This double gear turns above a servo's motor, free on a 1.5 mm steel pin. The pin stands on a tower, and the gear has to go round that tower. Heights are in mm from the tower's top, where the gear rests.
- Tower: 4.4 across down to -1.9, then 7.0 across.
- Driven by a 10-tooth nylon pinion, module 0.3, 20 degrees, shift +0.3, centre 9.0 away, from -5.1 to -2.9. Ratio 50:10.
- Drives a 35-tooth wheel, module 0.4, 20 degrees, shift -0.4, 9.0 away on the same side, from 1.6 to 4.4. Ratio 10:35.
- On that same axis a pinion of radius 3.75 starts at -2.9.
- Screw heads below end at -5.2; the roof's boss is at 4.6.
- Stall: about 44 N mm passed on.
- Up to 660 rpm, greased, -20 to 60 °C; 200,000 a year.

The wheel must sit low, round the tower, while the pinion works above it. So the gear becomes a hat: a 50-tooth brim 1.4 mm thick, a crown 9.4 mm across, and a 10-tooth pinion 3.2 mm long on top.

The crown is hollowed to 7.7 mm at the brim, which leaves about 0.3 mm round the tower and a wall of at least 0.85 mm. It is closed by 1.2 mm of material and so ends 1.2 mm above the tower, 0.4 mm below the driven wheel. The brim passes 0.4 mm under the neighbouring pinion. Above the hollow and a 0.3 mm lead-in, 4.1 mm of bore guides the gear on its pin.

I mould it in acetal, which slides well on steel. At stall the small pinion carries 44 / 2 = 22 N; its positive shift thickens the tooth roots. Both rings of teeth lie in one mould half. The gate's mark is sunk in a pocket under the brim.

The part in build123d (millimetres):

```python
"""Second gear, pinion up. Z = 0 is the brim's underside; the tower's top, where the gear rests, is at Z = 4.7."""

import math
from collections import namedtuple
from build123d import *

DRAFT = 0.5
LEAD_IN = 0.3
Stage = namedtuple("Stage", "module pinion wheel pressure_angle shift pinion_thinning wheel_thinning")
STAGE_2 = Stage(0.3, 10, 50, 20, 0.3, 0.05, 0.1)
STAGE_3 = Stage(0.4, 10, 35, 20, 0.4, 0, 0.1)
GEAR_BORE = 1.54
SECOND_FACE = 1.4
SECOND_H = 9.1
HAT_D, HAT_BORE, HAT_H, HAT_DEPTH, HAT_DRAFT = 9.4, 7.7, 5.9, 4.7, 2
SECOND_GATE_X = 5.2
GEAR_GATE_POCKET = (2.0, 0.3)
EDGE_R = 0.6


def lean(height, angle=DRAFT):
    return height * math.tan(math.radians(angle))


def level(z):
    return Plane.XY.offset(z)


def circles(part, z, *diameters):
    """The circular edges of these diameters at height z."""
    return part.edges().filter_by(GeomType.CIRCLE).filter_by(lambda e: abs(e.arc_center.Z - z) < 0.01 and any(abs(2 * e.radius - d) < 0.1 for d in diameters))


def tip_radius(stage, pinion=False):
    return stage.module * (stage.pinion / 2 + 1 + stage.shift if pinion else stage.wheel / 2 + 1 - stage.shift)


def disc(z, diameter, x=0.0):
    with BuildSketch(level(z)) as sketch:
        with Locations((x, 0)):
            Circle(diameter / 2)
    return sketch.sketch


def teeth(z, stage, pinion=False, gap_first=False):
    """Involute teeth with round roots. A tooth points along +X, or with gap_first a gap along -X."""
    count, shift, thinning = (stage.pinion, stage.shift, stage.pinion_thinning) if pinion else (stage.wheel, -stage.shift, stage.wheel_thinning)
    module, pressure = stage.module, math.radians(stage.pressure_angle)
    base_r = module * count / 2 * math.cos(pressure)
    tip_r = tip_radius(stage, pinion)
    root_r = tip_r - 2.25 * module
    foot_r = max(base_r, root_r + 0.25 * module)
    pitch = 2 * math.pi / count

    def half_tooth(r):
        roll = math.acos(min(base_r / r, 1))
        return (math.pi / 2 + 2 * shift * math.tan(pressure) - thinning) / count + math.tan(pressure) - pressure - math.tan(roll) + roll

    def polar(r, angle):
        return r * math.cos(angle), r * math.sin(angle)

    radii = [foot_r + (tip_r - foot_r) * share for share in (0, 0.2, 0.55, 1)]
    middle = gap_first * (math.pi + pitch / 2)
    rising = [polar(r, middle - half_tooth(r)) for r in radii]
    falling = [polar(r, middle + half_tooth(r)) for r in reversed(radii)]
    with BuildLine() as tooth:
        Spline(rising)
        ThreePointArc(rising[-1], polar(tip_r, middle), falling[0])
        Spline(falling)
        ThreePointArc(falling[-1], polar(root_r, middle + pitch / 2), polar(foot_r, middle + pitch - half_tooth(foot_r)))
    with BuildSketch(level(z)) as outline:
        make_face([edge.rotate(Axis.Z, 360 * k / count) for k in range(count) for edge in tooth.edges()])
    return outline.sketch


with BuildPart() as gear:
    extrude(teeth(0, STAGE_2, gap_first=True), amount=SECOND_FACE)
    extrude(disc(SECOND_FACE, HAT_D), amount=HAT_H - SECOND_FACE, taper=DRAFT)
    fillet(gear.edges().group_by(Axis.Z)[-1] + circles(gear, SECOND_FACE, HAT_D), EDGE_R)
    extrude(teeth(HAT_H, STAGE_3, pinion=True, gap_first=True), amount=SECOND_H - HAT_H)
    extrude(disc(0, HAT_BORE), amount=HAT_DEPTH, taper=HAT_DRAFT, mode=Mode.SUBTRACT)
    fillet(circles(gear, HAT_DEPTH, HAT_BORE - 2 * lean(HAT_DEPTH, HAT_DRAFT)), EDGE_R)
    extrude(disc(0, GEAR_BORE), amount=SECOND_H, mode=Mode.SUBTRACT)
    chamfer(circles(gear, HAT_DEPTH, GEAR_BORE), LEAD_IN)
    extrude(disc(0, GEAR_GATE_POCKET[0], SECOND_GATE_X), amount=GEAR_GATE_POCKET[1], taper=30, mode=Mode.SUBTRACT)

result = gear.part
```
